A floor robot's deck needs a visible cover that shows no screws and holds two loose frames down; 60,000 are needed a year, for indoor use with damp wiping. From the deck's centre (x right, y ahead, z up from the deck), its neighbours are a bumper rim of inner radius 151.1 that moves back 3, with a knob collar at y 152.7 that is 23.2 across at the cover's height and runs into the rim by blends of radius 22; a lid frame of radius 104.1 about y -9.5, squared off at y 78.3 and x ±73.1, with a flange 2.5 wider and 1 high; and a button frame 29.4 square at y 106, with a flange 33.2 square that stands 1 high. The deck has eight cups, 5.7 across and 5 deep, with 2 mm floors for 2.2 x 6.5 screws from below, at (±74,88), (±30,134), (±139,8) and (±86,-94); the finished top lies 3 above the deck.

The cover is an ABS disc, injection moulded, 3 thick to meet the finished height. Its radius is 147.8: the rim comes back from 151.1 to 148.1, which leaves 0.3 there. A notch of radius 11.6 gives way to the knob's collar in the same way and leaves 0.2, and blends of radius 22 lead into it. With the bumper fully back they leave 0.15 to the bumper's own; blends of radius 20 would leave only 0.04, which moulding tolerances use up.

Both openings have a rebate 1 deep on the underside. It fits over the frames' flanges, so the panel traps them against the deck and they need no screws. The lid frame has a seam of 0.3, the button frame 0.1 a side.

Eight bosses, 5 across at the tip, reach the floors of the cups. Each pilot hole is 5.7 deep, enough for the 4.5 of screw that passes the cup's floor, and leaves 2.3 of skin under the visible face. A chamfer of 1.5 breaks the outer edge.

CAD program (FreeCAD, mm):

```python
"""Top panel. Here z counts from the floor, 74 below the deck."""

import math
import FreeCAD as App
import Part
from FreeCAD import Vector

SIDES = (1, -1)  # right, left
DEEP_DRAFT = 0.6  # ribs, bores and walls that guide
THIN = 2.0
SMALL = (2.2, 1.75, 2.5, 5.0)
TOP_Z = 77
DECK_Z = 74
PANEL_CHAMFER = 1.5
PANEL_R = 147.8
PANEL_SCREWS = [(s * x, y) for s in SIDES for x, y in ((74, 88), (30, 134), (139, 8), (86, -94))]
CUP_Z = 69  # foot of the panel's bosses
LID_Y, LID_R, LID_HALF, LID_EDGE_Y, LID_CORNER = -9.5, 97, 66, 71.2, 3
SURROUND_W = 7.1  # from the lid's edge
SEAM = 0.3
BUTTON_Y = 106
BEZEL_W = 29.4
BUMPER_TRAVEL = 3
KNOB_Y = 152.7
COLLAR_R = 11.2


def polar(radius, angle, origin=(0, 0)):
    return origin[0] + radius * math.cos(math.radians(angle)), origin[1] + radius * math.sin(math.radians(angle))


def lean(height, angle):
    return abs(height) * math.tan(math.radians(angle))


def line(a, b):
    return Part.LineSegment(a, b).toShape()


def arc(a, b, c):
    return Part.Arc(a, b, c).toShape()


def square(width, corner, y, z0, z1):
    """A square block with round corners, centred on (0, y)."""
    block = Part.makeBox(width, width, z1 - z0, Vector(-width / 2, y - width / 2, z0))
    return block.makeFillet(corner, [e for e in block.Edges if e.BoundBox.ZLength > 0.5])


def bosses(part, spots, screw, root, tip, floor):
    """Screw bosses from root to tip, their pilot holes cored down to floor."""
    tip_r = screw[3] / 2
    root_r = tip_r + lean(tip - root, DEEP_DRAFT)
    posts = [Part.makeCone(tip_r, root_r, root - tip, Vector(x, y, tip)) for x, y in spots]
    pilots = [Part.makeCylinder(screw[1] / 2, floor - tip, Vector(x, y, tip)) for x, y in spots]
    return part.multiFuse(posts).removeSplitter().cut(pilots)


def lid_outline(grow=0.0):
    radius, half, top = LID_R + grow, LID_HALF + grow, LID_EDGE_Y + grow
    # the inner corner's round touches both the disc and the straight side
    angle = math.degrees(math.acos((half + LID_CORNER) / (radius + LID_CORNER)))
    centre = polar(radius + LID_CORNER, angle, (0, LID_Y))
    right = [
        polar(radius, angle, (0, LID_Y)),
        polar(LID_CORNER, 180 + angle / 2, centre),
        (half, centre[1]),
        (half, top - LID_CORNER),
        polar(LID_CORNER, 45, (half - LID_CORNER, top - LID_CORNER)),
        (half - LID_CORNER, top),
    ]
    left = [(-x, y) for x, y in reversed(right)]
    p = [Vector(x, y, DECK_Z) for x, y in right + left]
    return Part.Face(Part.Wire([
        arc(p[0], p[1], p[2]),
        line(p[2], p[3]),
        arc(p[3], p[4], p[5]),
        line(p[5], p[6]),
        arc(p[6], p[7], p[8]),
        line(p[8], p[9]),
        arc(p[9], p[10], p[11]),
        arc(p[11], Vector(0, LID_Y - radius, DECK_Z), p[0]),
    ]))


def notched_disc(radius, notch_y, blend):
    """A disc that gives way to the knob."""
    notch_r = COLLAR_R + 0.4
    inner, outer = radius - blend, notch_r + blend  # from the disc's and the notch's centre to the blend's
    y = (inner**2 - outer**2 + notch_y**2) / (2 * notch_y)
    x = math.sqrt(inner**2 - y**2)
    right = [
        (x * radius / inner, y * radius / inner),
        (x, y + blend),
        (x * notch_r / outer, notch_y + (y - notch_y) * notch_r / outer),
    ]
    left = [(-px, py) for px, py in reversed(right)]
    p = [Vector(px, py, DECK_Z) for px, py in right + left]
    return Part.Face(Part.Wire([
        arc(p[0], p[1], p[2]),
        arc(p[2], Vector(0, notch_y - notch_r, DECK_Z), p[3]),
        arc(p[3], p[4], p[5]),
        arc(p[5], Vector(0, -radius, DECK_Z), p[0]),
    ]))


outline = notched_disc(PANEL_R, KNOB_Y - BUMPER_TRAVEL - 0.2, 22)  # blends as large as the bumper's, which come back to them
panel = outline.extrude(Vector(0, 0, TOP_Z - DECK_Z))
panel = panel.makeChamfer(PANEL_CHAMFER, [e for e in panel.Edges if e.BoundBox.ZMin > TOP_Z - 0.1])

# rebates over the surround and the bezel
panel = panel.cut(lid_outline(SURROUND_W + 2.8).extrude(Vector(0, 0, TOP_Z - THIN - DECK_Z)))
panel = panel.cut(square(BEZEL_W + 4.2, 5, BUTTON_Y, DECK_Z, TOP_Z - THIN))
panel = panel.cut(lid_outline(SURROUND_W + SEAM).extrude(Vector(0, 0, TOP_Z - DECK_Z)))
panel = panel.cut(square(BEZEL_W + 0.2, 4.6, BUTTON_Y, DECK_Z, TOP_Z))
panel = bosses(panel, PANEL_SCREWS, SMALL, DECK_Z, CUP_Z, TOP_Z - THIN - 0.3)

result = panel
Part.show(result)
```
